**Cam that closes a vacuum circuit breaker**

One per breaker, 300 a year. Seen from the front, it turns clockwise: a motor winds it 195° against a spring, a latch holds it, and on release the spring drives it the last 165°. Within those it must close the breaker, hold it while a hook falls in, and leave it free to open.

From the cam's axis, with depths forward from the lever's rear face:

- Follower: shaft 34 mm right and 102 up, arm 80 mm, roller Ø24. The arm hangs straight down when open and swings 40° anticlockwise to close. It is 18 mm thick, with a 14 mm end radius; the roller lies at depth 18.2 to 28.
- Camshaft: Ø19.95, with a Ø6 cross pin at depth 9.
- Latch: at depth 38 to 46. It holds a Ø10 pin at radius 50, then at 160° anticlockwise from the right, with 290 N.
- Loads: 50 N m on the camshaft, up to 110 N m on the follower's shaft.
- Greased, indoors.

The follower's path gives the profile. Its roller moves from 40 to 95 mm from the axis, so the cam grows from radius 28 to 83. The rise takes 114° and follows a cosine, so the lever starts and stops without a knock. The cam then holds until 142° after release, where its rounded corner begins, and drops away, 23° before it comes to rest.

The follower presses hardest midway in the rise, just after the breaker's contacts touch. The line of contact then leans 31° from the roller's path, so 110 N m / 80 mm, or 1.4 kN, becomes 1.6 kN along it. On 8 mm of width, and with a cam radius of 43 mm there, that is about 890 MPa of surface pressure. I therefore mill the cam from 42CrMo4 and nitride it. The bore and the pin's hole are ground afterwards.

The 12 mm profile stands in front of a Ø40 hub, 20 mm long. So it passes the lever with 2 mm to spare, and the hub stays 6 mm clear of the lever's end. The cross pin goes through this hub: 50 N m on Ø20 shears it with 88 MPa.

The latch's pin is pressed into the profile.

The part in build123d (millimetres):

```python
"""Closing cam, seen from the front, with z = 0 level with the lever's rear face.
It is drawn at rest, 165 degrees clockwise from where the latch holds it."""

import math
from build123d import *

RING_W = 375
AXIS_X = (222, RING_W + 222, 1024)  # middles of the switchgear's three drives, from its left side; the breaker's is the last
WINDOWS = ((1532, 14), (1463, 13), (1376, 11))  # windows in the front panel: height over the floor, size; the camshaft lies level with the second
PRESS = 0.02  # holes for pressed pins are finished so much under
PIN_D = 10
MAIN_AT, CAM_AT = (AXIS_X[2], 1565), (990, WINDOWS[1][0])
ROLLER_ARM = 80
ROLLER_OPEN = 270
BREAKER_TURN = 40
ROLLER_D = 24
CAM_RISE, CAM_DROP, CAM_SPENT = (4, 118), 145, 165  # degrees after the closing latch lets go
CAM_T = 12
CAM_HUB = 20
CAM_PIN_Z = 9
CATCH_R = 50
CATCH_ANGLE = 160


def polar(r, angle, about=(0, 0)):
    return about[0] + r * math.cos(math.radians(angle)), about[1] + r * math.sin(math.radians(angle))


def heading(a, b):
    return math.degrees(math.atan2(b[1] - a[1], b[0] - a[0]))


def seen_from(origin, angle, point):
    """The point in the frame of a lever that lies at origin, turned by angle."""
    return polar(math.dist(origin, point), heading(origin, point) - angle)


ON = (Align.CENTER, Align.CENTER, Align.MIN)
CUT = Mode.SUBTRACT


def circles(points, d, mode=CUT):
    with Locations(*points):
        Circle(d / 2, mode=mode)


def rod(d, z0, z1, at=((0, 0),), mode=Mode.ADD):
    with Locations(*[(x, y, z0) for x, y in at]):
        Cylinder(d / 2, z1 - z0, align=ON, mode=mode)


def drill(axis, d, points, reach=10):
    """Holes along an axis, reaching so far to both sides of each point."""
    with Locations(*points):
        Cylinder(d / 2, 2 * reach, rotation={"X": (0, 90, 0), "Y": (90, 0, 0), "Z": (0, 0, 0)}[axis], mode=CUT)


def cam_point(angle):
    """Where the roller touches the cam, so many degrees after the closing latch lets go."""

    def centre(a):
        share = min(max((a - CAM_RISE[0]) / (CAM_RISE[1] - CAM_RISE[0]), 0), 1)
        lever = ROLLER_OPEN + BREAKER_TURN * (1 - math.cos(math.pi * share)) / 2
        return seen_from(CAM_AT, CAM_SPENT - a, polar(ROLLER_ARM, lever, MAIN_AT))

    return polar(ROLLER_D / 2 + 0.05, heading(centre(angle - 0.01), centre(angle + 0.01)) + 90, centre(angle))


start, end = CAM_RISE
heel = polar(math.hypot(*cam_point(0)), heading((0, 0), cam_point(CAM_DROP)))
with BuildPart() as cam:
    with BuildSketch(Plane.XY.offset(CAM_HUB)) as face:
        with BuildLine():
            Spline(*[cam_point(a) for a in range(start, end + 1, 6)])
            ThreePointArc(cam_point(end), cam_point((end + CAM_DROP) / 2), cam_point(CAM_DROP))
            Line(cam_point(CAM_DROP), heel)
            ThreePointArc(heel, cam_point(-90), cam_point(start))
        make_face()
        for corner, r in ((heel, 8), (cam_point(CAM_DROP), 4)):
            fillet(face.vertices().sort_by_distance((*corner, 0))[0], r)
        circles([polar(CATCH_R, CATCH_ANGLE - CAM_SPENT)], PIN_D - PRESS)
    extrude(amount=CAM_T)
    rod(40, 0, CAM_HUB)
    rod(20, 0, CAM_HUB + CAM_T, mode=CUT)
    drill("X", 6, [(0, 0, CAM_PIN_Z)], 21)

result = cam.part
```
